The base of a white restaurant robot needs a front and side cover that hides the wheels and takes knocks from chairs.

Datum: floor midway between the drive wheels; y negative is forward, in mm.

- Lid above: underside at z 252, edge at x ±207, screws at x ±184, y 10 and 140.
- Floor plate: z 85 to 91, front edge at y -232.5; it may back the cover.
- Tyres: outer faces at x ±200.
- Rear cover: meets this one at y 175. This one must come off forward with the wheels in place.
- Camera window: 80 × 22, centred at y -217.7, z 177.4, looking forward and 44° upward, with a free view above it.
- Contact strip: 15 high, from z 38, round the front to y -130. Its lead enters at the middle.
- Room: 470 wide, y -255 at the front, 30 above the floor.
- Wet mopping, food splashes. 2,000 a year.

A visible, curved cover at 2,000 a year pays for a mould. I use white ABS, 3 mm thick. The walls widen downward by 1°, so the mould opens upward.

The top turns inward as a flange under the lid, with four screw bosses and ribs beneath it. The sides stay straight past the tyres and have only begun to curve in at y 175, so the open rear passes over the wheels when the cover slides forward. There the inner wall runs on 3 mm as a tongue under the rear cover's lip.

A scoop in the front gives the camera its view upward. The window gets a flat seat on the scoop's sloping floor, with a 64 mm wide opening behind it.

The lower part stands out 4 mm as a bumper and carries the contact strip. At the front, the inner face of the wall above it lies 1.4 mm from the floor plate's edge, so a hard knock lands on steel. Two ribs reach down to just above that plate. The hole for the strip's lead is drilled, since it lies across the mould's opening.

The part in FreeCAD (millimetres):

```python
"""Skirt."""

import math
import FreeCAD as App
import Part
from FreeCAD import Vector

WALL = 3  # of all mouldings
DRAFT = 1
SEAM = 0.3
LAP, LAP_WALL = 3, 1.4  # shells overlap so far at their seams, under an outer lip of this thickness
FLOOR_T = 6  # bottom plate: one diameter of thread for M6
PILOT = {2.9: 2.3, 4.2: 3.3}  # holes for thread-forming screws
BOSS_D = 8
FAR = 600
BASE_HALF, BASE_FRONT, BASE_REAR = 206, -234, 240  # at the skirt's top
FRONT_R, CORNER_R, REAR_R = 400, 150, 95
SKIRT_LOW, SKIRT_TOP = 35, 252  # it widens downward by its draft
SKIRT_SEAM = 175  # the skirt is parted in its rear corners, and slides off forward
BUMPER, BUMPER_EDGE = 4, 3.5  # stands out so far, with a round edge
BUMPER_LINE = [(-270, 62), (-78, 62), (-2, 138), (270, 160)]  # its top edge from the side: y, z
SCOOP_HALF, SCOOP_FRONT, SCOOP_R, SCOOP_CORNER = 180, -202, 480, 110
SCOOP_END, SCOOP_END_R, SCOOP_BLEND, SCOOP_EDGE = -153, 36, 12, 8
LEDGE_LOW, LEDGE_HIGH, LEDGE_TILT = 158, 192, 46
WINDOW_AT = (0, -217.7, 177.4)  # on a flat seat
WINDOW_W = 80
WINDOW_H = 22
EYE_W, EYE_H = 64, 12  # the opening behind a window
FLANGE_AT, FLANGE_OPENING = (0, 15), (348, 400, 120)  # the skirt's top, under the deck: width, length, radius
SKIRT_SCREWS = [(s * 184, y) for y in (10, 140) for s in (-1, 1)]
SKIRT_GUSSETS, SKIRT_LEGS = (-100, -45, 50, 105), (-100, 100)  # y of the ribs under its top, x of those that stand on the bottom plate
STRIP_LOW = 38
STRIP_H = 15
STRIP_HOLE = 8
RIB_T = 1.8
CASTOR_H = 85
FLOOR_Z = CASTOR_H + FLOOR_T  # top of the bottom plate
DECK_Z = SKIRT_TOP
WINDOW = App.Placement(Vector(*WINDOW_AT), App.Rotation(Vector(1, 0, 0), LEDGE_TILT))


def tan(degrees):
    return math.tan(math.radians(degrees))


def taper(start, way, length, d, draft=0.5):
    """A boss, pin or hole that has the diameter d at its start and widens along its way."""
    return Part.makeCone(d / 2, d / 2 + length * tan(draft), length, Vector(*start), Vector(*way))


def drafted(outline, grow, z, height, draft=DRAFT):
    """An outline drawn up from z, narrowing by the draft; a negative draft widens it."""
    return Part.makeLoft([outline(grow, z), outline(grow - height * tan(draft), z + height)], True, True)


def creases(part, edges):
    """Those of the edges at which two faces meet at an angle."""
    found = []
    for edge in edges:
        middle = edge.valueAt((edge.FirstParameter + edge.LastParameter) / 2)
        normals = [face.normalAt(*face.Surface.parameter(middle)) for face in part.ancestorsOfType(edge, Part.Face)]
        if len(normals) == 2 and normals[0].cross(normals[1]).Length > math.sin(math.radians(10)):
            found.append(edge)
    return found


def side_view(points, radii=()):
    """A solid that has this outline, in y and z, all across x."""
    corners = [Vector(-FAR, y, z) for y, z in points]
    body = Part.Face(Part.makePolygon(corners + corners[:1])).extrude(Vector(2 * FAR, 0, 0))
    for k, radius in radii:
        corner = Vector(0, *points[k])
        body = body.makeFillet(radius, [e for e in body.Edges if e.CenterOfMass.distanceToPoint(corner) < 0.001])
    return body


def plan(grow, z=0, half=BASE_HALF, front=BASE_FRONT, front_r=FRONT_R, corner_r=CORNER_R):
    """The base from above, grown all round: a bowed front, straight sides and rear."""
    hub = Vector(0, front + front_r, 0)
    corner = Vector(half - corner_r, hub.y - math.sqrt((front_r - corner_r) ** 2 - (half - corner_r) ** 2), 0)
    way = (corner - hub).normalize()
    joint = hub + way * (front_r + grow)
    middle = corner + (way + Vector(1, 0, 0)).normalize() * (corner_r + grow)
    x, y, r = half + grow, BASE_REAR + grow, REAR_R + grow
    bend = r * (1 - math.sqrt(0.5))

    def arc(*points):
        return Part.Arc(*[Vector(*p, z) for p in points]).toShape()

    def line(*points):
        return Part.LineSegment(*[Vector(*p, z) for p in points]).toShape()

    return Part.Wire([
        arc((-joint.x, joint.y), (0, front - grow), (joint.x, joint.y)),
        arc((joint.x, joint.y), (middle.x, middle.y), (x, corner.y)),
        line((x, corner.y), (x, y - r)),
        arc((x, y - r), (x - bend, y - bend), (x - r, y)),
        line((x - r, y), (r - x, y)),
        arc((r - x, y), (bend - x, y - bend), (-x, y - r)),
        line((-x, y - r), (-x, corner.y)),
        arc((-x, corner.y), (-middle.x, middle.y), (-joint.x, joint.y)),
    ])


def scoop_plan(grow, z=0):
    return plan(grow, z, SCOOP_HALF, SCOOP_FRONT, SCOOP_R, SCOOP_CORNER)


def ledge(inset):
    """The floor and the wall of the scoop."""
    slope, drop = (SKIRT_TOP - LEDGE_HIGH) * tan(DRAFT), inset * tan(LEDGE_TILT / 2)
    return Part.makeLoft([
        plan(10 - inset, LEDGE_LOW - 8 - drop),
        scoop_plan(slope - inset, LEDGE_HIGH - drop),
        scoop_plan(-slope - inset, 2 * SKIRT_TOP - LEDGE_HIGH),
    ], True, True)


def skirt_drum(inset):
    """The skirt's plain wall as a solid, before the scoop is cut."""
    low = SKIRT_LOW - inset
    return drafted(plan, (SKIRT_TOP - low) * tan(DRAFT) - inset, low, SKIRT_TOP - inset - low)


def bumper(inset):
    low, line = SKIRT_LOW - inset, [(y + inset / 2, z - inset) for y, z in BUMPER_LINE]
    band = drafted(plan, (SKIRT_TOP - low) * tan(DRAFT) - inset + BUMPER, low, SKIRT_TOP - low)
    band = band.common(side_view([*line, (line[-1][0], 0), (line[0][0], 0)], radii=[(1, 25), (2, 45)]))
    if inset < WALL:
        # the upper rim, without the lines across the top
        rim = [e for e in band.Edges if e.BoundBox.ZMin > low + 1 and math.hypot(e.CenterOfMass.x, e.CenterOfMass.y) > 150]
        band = band.makeFillet(BUMPER_EDGE - inset, rim)
    return band


def skirt_body(inset):
    """Both halves of the skirt as a solid, or with an inset the room in them."""
    end = [(-FAR, LEDGE_LOW - 4 - inset), (SCOOP_END - 3 + inset, LEDGE_LOW - 4 - inset), (SCOOP_END + 2 + inset, SKIRT_TOP + 40), (-FAR, SKIRT_TOP + 40)]
    scoop = side_view(end, radii=[(1, SCOOP_END_R + inset)]).cut(ledge(inset))
    drum = skirt_drum(inset)
    body = drum.cut(scoop).removeSplitter()
    # the scoop's own edges lie within the drum, all others on its surface
    inside = [e for e in body.Edges if drum.isInside(e.valueAt((e.FirstParameter + e.LastParameter) / 2), 0.01, False)]
    body = body.makeFillet(SCOOP_BLEND + inset, creases(body, inside))
    front = Part.Vertex(0, BASE_FRONT, LEDGE_LOW)
    body = body.makeFillet(SCOOP_EDGE - inset, [min(body.Edges, key=lambda e: e.distToShape(front)[0])])  # runs on round the scoop
    return body.fuse(bumper(inset)).removeSplitter()


def past_seam(shift):
    """All that lies behind the skirt's seam, which leans by its draft."""
    y, slant = SKIRT_SEAM + shift, FAR * tan(0.6)
    return side_view([(y + slant, SKIRT_TOP - FAR), (FAR, SKIRT_TOP - FAR), (FAR, SKIRT_TOP + FAR), (y - slant, SKIRT_TOP + FAR)])


def skirt_front(play):
    """The front half's share of the skirt: its inner wall runs on under the rear half's lip."""
    tongue = skirt_drum(LAP_WALL + SEAM - play).fuse(bumper(LAP_WALL + SEAM - play)).removeSplitter()
    tongue = tongue.cut(past_seam(LAP + play)).common(past_seam(-LAP))
    share = Part.makeBox(FAR, FAR, FAR + 100, Vector(-FAR / 2, -FAR / 2, -(FAR + 100) / 2))
    return share.cut(past_seam(play)).fuse(tongue).removeSplitter()


def rib(centre, length, z, height, turn=0):
    """A rib along x that has its free edge at this height, and thickens toward its root."""
    def outline(grow, z):
        x, y = length / 2 + grow, RIB_T / 2 + grow
        return Part.makePolygon([Vector(-x, -y, z), Vector(x, -y, z), Vector(x, y, z), Vector(-x, y, z), Vector(-x, -y, z)])

    body = drafted(outline, 0, z, height, -0.5)
    return body.rotated(Vector(0, 0, 0), Vector(0, 0, 1), turn).translated(Vector(*centre, 0))


def slot(y, width, height, draft=DRAFT):
    """An upright body with round ends, through the skirt at the window."""
    def outline(grow, z):
        a, r = (width - height) / 2, height / 2 + grow
        return Part.Wire([
            Part.LineSegment(Vector(-a, y - r, z), Vector(a, y - r, z)).toShape(),
            Part.Arc(Vector(a, y - r, z), Vector(a + r, y, z), Vector(a, y + r, z)).toShape(),
            Part.LineSegment(Vector(a, y + r, z), Vector(-a, y + r, z)).toShape(),
            Part.Arc(Vector(-a, y + r, z), Vector(-a - r, y, z), Vector(-a, y - r, z)).toShape(),
        ])

    return drafted(outline, 0, WINDOW_AT[2] - 14, 28, draft)


def skirt_bosses(points):
    return [taper((x, y, DECK_Z - 15), (0, 0, 1), 15, BOSS_D) for x, y in points]


def flange_openings(points):
    width, length, radius = FLANGE_OPENING
    opening = Part.makeBox(width, length, WALL + 1, Vector(FLANGE_AT[0] - width / 2, FLANGE_AT[1] - length / 2, DECK_Z - WALL))
    opening = opening.makeFillet(radius, [e for e in opening.Edges if e.BoundBox.ZLength > 1])
    return [opening, *[taper((x, y, DECK_Z - 15), (0, 0, 1), 16, PILOT[4.2]) for x, y in points]]


def skirt_outside():
    seat = slot(WINDOW_AT[1], WINDOW_W + 3, WINDOW_H * math.cos(math.radians(LEDGE_TILT)) + 2)
    # flat, so that the window is plane-parallel
    layer = Part.makeBox(FAR, FAR, WALL - 0.4, Vector(-FAR / 2, -FAR / 2, -(WALL - 0.4)))
    seat = seat.common(layer.transformed(WINDOW.toMatrix()))
    return skirt_body(0).fuse(seat).removeSplitter()


def skirt_hollow():
    low, high = DECK_Z - 40.5, DECK_Z + 0.5
    corners = [Vector(x, -FAR / 2, z) for x, z in ((-BASE_HALF, low), (BASE_HALF, low), (BASE_HALF - 28, high), (28 - BASE_HALF, high))]
    wedge = Part.Face(Part.makePolygon(corners + corners[:1])).extrude(Vector(0, FAR, 0))
    gussets = [rib((s * (BASE_HALF - 10), y), 30, DECK_Z - 40, 40).cut(wedge) for y in SKIRT_GUSSETS for s in (-1, 1)]
    legs = [rib((x, BASE_FRONT + 10), 28, FLOOR_Z + SEAM, LEDGE_HIGH - FLOOR_Z - 5, 90) for x in SKIRT_LEGS]
    return skirt_body(WALL).cut([*skirt_bosses(SKIRT_SCREWS), *gussets]).cut(legs)


def skirt_openings():
    return [*flange_openings(SKIRT_SCREWS), slot(WINDOW_AT[1] + 1, EYE_W, EYE_H - 1, -DRAFT)]


skirt = skirt_outside()
skirt = skirt.cut(skirt_hollow())
skirt = skirt.cut(skirt_openings())
skirt = skirt.common(skirt_front(0))
skirt = skirt.cut(Part.makeCylinder(STRIP_HOLE / 2, 5 * WALL, Vector(0, BASE_FRONT, STRIP_LOW + STRIP_H / 2), Vector(0, -1, 0)))  # drilled, for the contact strip's lead

result = skirt.removeSplitter()
Part.show(result)
```
